Three gears sit nested behind a robot's elbow, each driving its own shaft; this is the middle one. Positions count from the outer gear's end face, towards the wrist. A 24-tooth pinion of module 2, 78 mm off the axis, has its teeth from −22 to −3 mm and gives 40 N m at peak; the ratio is 2.25. The gear runs in a 50 × 72 × 12 bearing at 0 to 12 mm, and a 50 mm lip seal rubs on it up to 20 mm. It carries the inner gear's 47 × 9 mm bearing from −21 mm and a 40 mm seal from −11 to −4 mm. It drives a splined shaft end, module 0.8 with 41 teeth, that starts at −2 mm. The next gear's teeth end at −26 mm, and those of its pinion, which reaches in behind this gear's rim, at −24 mm. 400 a year.

The ratio asks for 54 teeth, 112 mm over the tips. The teeth are 16 mm wide, 3 mm less than the pinion's, so they stay covered if the motor sits slightly off. They leave 5 mm to the next gear and 3 mm to its pinion.

Everything else nests inside or behind them. The inner gear's bearing and seal sit in the bore under the teeth, which saves length. A 56 mm boss is the shoulder for the 50 mm bearing, and the same journal runs on under the seal. The shaft's spline engages over about 20 mm.

I turn it from 16MnCr5, broach the spline, hob the teeth and case-harden it, because the teeth and the seal's track both need a hard skin. Only the bearing and seal fits are ground. The teeth keep their hardened flanks, with backlash to suit.

CAD program (CadQuery, mm):

```python
"""J5 wheel, the middle gear; J4 is the outer and J6 the inner one. z points to the wrist, and the outer gear's end face, the brief's zero, lies at z = -109."""

import math
import cadquery as cq

EDGE = 0.5  # chamfer of turned edges
GRIP, SLIDE = 0.012, 0.012  # a k6 journal is tight in its bearing, and the outer ring slides in an H6 bore
BACKLASH, SPLINE_PLAY = 0.15, 0.04  # the backlash allows for flanks that stay as hardened, for want of a gear grinder
J5_WHEEL_TEETH = (2, 54, -130, -114)  # module, count, start, end
SHAFT_MODULE = 0.8
J5_HUB = (SHAFT_MODULE, 41, -111, -88)


def tip(module, count):
    return module * (count + 2)


def polar(r, angle):
    return r * math.cos(math.radians(angle)), r * math.sin(math.radians(angle))


def tooth_outline(module, count, backlash=BACKLASH, depth=2.25):
    """Involute teeth of 20 degrees, one on +x, as flanks of (rise over the pitch circle, angle)."""
    pitch = module * count / 2
    base, root = pitch * math.cos(math.radians(20)), pitch - 1.25 * module
    roll = lambda r: math.degrees(math.sqrt(max(r / base, 1) ** 2 - 1) - math.acos(min(base / r, 1)))
    half = math.degrees((math.pi * module - backlash) / 4 / pitch) + roll(pitch)
    radii = [root + depth * module * k / 6 for k in range(7)]
    return [[(r - pitch, 360 * k / count + s * (half - roll(r))) for r in radii[::-s]] for k in range(count) for s in (-1, 1)]


def toothed_wire(flanks):
    edges = []
    for a, b in zip(flanks, flanks[1:] + flanks[:1]):
        edges += [cq.Edge.makeSpline(a), cq.Edge.makeLine(a[-1], b[0])]
    return cq.Wire.assembleEdges(edges)


def tooth_gaps(module, count, start, end):
    pitch = module * count / 2
    flanks = [
        [cq.Vector(*polar(pitch + rise + 0.02 * (rise > 0.99 * module), a), start) for rise, a in flank]
        for flank in tooth_outline(module, count)
    ]
    outer = cq.Wire.makeCircle(pitch + 4 * module, cq.Vector(0, 0, start), cq.Vector(0, 0, 1))
    return cq.Solid.extrudeLinear(outer, [toothed_wire(flanks)], cq.Vector(0, 0, end - start))


def hub_spline(module, count, start, end):
    pitch = module * count / 2
    flanks = [
        [cq.Vector(*polar(pitch + rise, a), start) for rise, a in flank]
        for flank in tooth_outline(module, count, BACKLASH - 2 * SPLINE_PLAY, 2.5)
    ]
    return cq.Solid.extrudeLinear(toothed_wire(flanks), [], cq.Vector(0, 0, end - start))


rim = tip(*J5_WHEEL_TEETH[:2]) / 2
journal = (50 + GRIP) / 2
seat = (47 + SLIDE) / 2

# half section (radius, z): up the outside, then down the bore
profile = [
    (rim - EDGE, -130), (rim, -130 + EDGE), (rim, -114 - EDGE), (rim - EDGE, -114),
    (28, -114), (28, -109 - EDGE), (28 - EDGE, -109),
    (journal, -109), (journal, -88 - 1.5), (journal - 1.5, -88),
    (16 + EDGE, -88), (16, -88 - EDGE), (16, -111 + EDGE), (16 + EDGE, -111),
    (18, -111), (18, -113 + EDGE), (18 + EDGE, -113),
    (20, -113), (20, -120 + EDGE), (20 + EDGE, -120),
    (21.5, -120), (21.5, -121 + EDGE), (21.5 + EDGE, -121),
    (seat, -121), (seat, -130 + EDGE), (seat + EDGE, -130),
]

result = (
    cq.Workplane("XZ")
    .polyline(profile)
    .close()
    .revolve(360, (0, 0, 0), (0, 1, 0))
    .cut(cq.Workplane(obj=tooth_gaps(*J5_WHEEL_TEETH)))
    .cut(cq.Workplane(obj=hub_spline(*J5_HUB)))
)
```
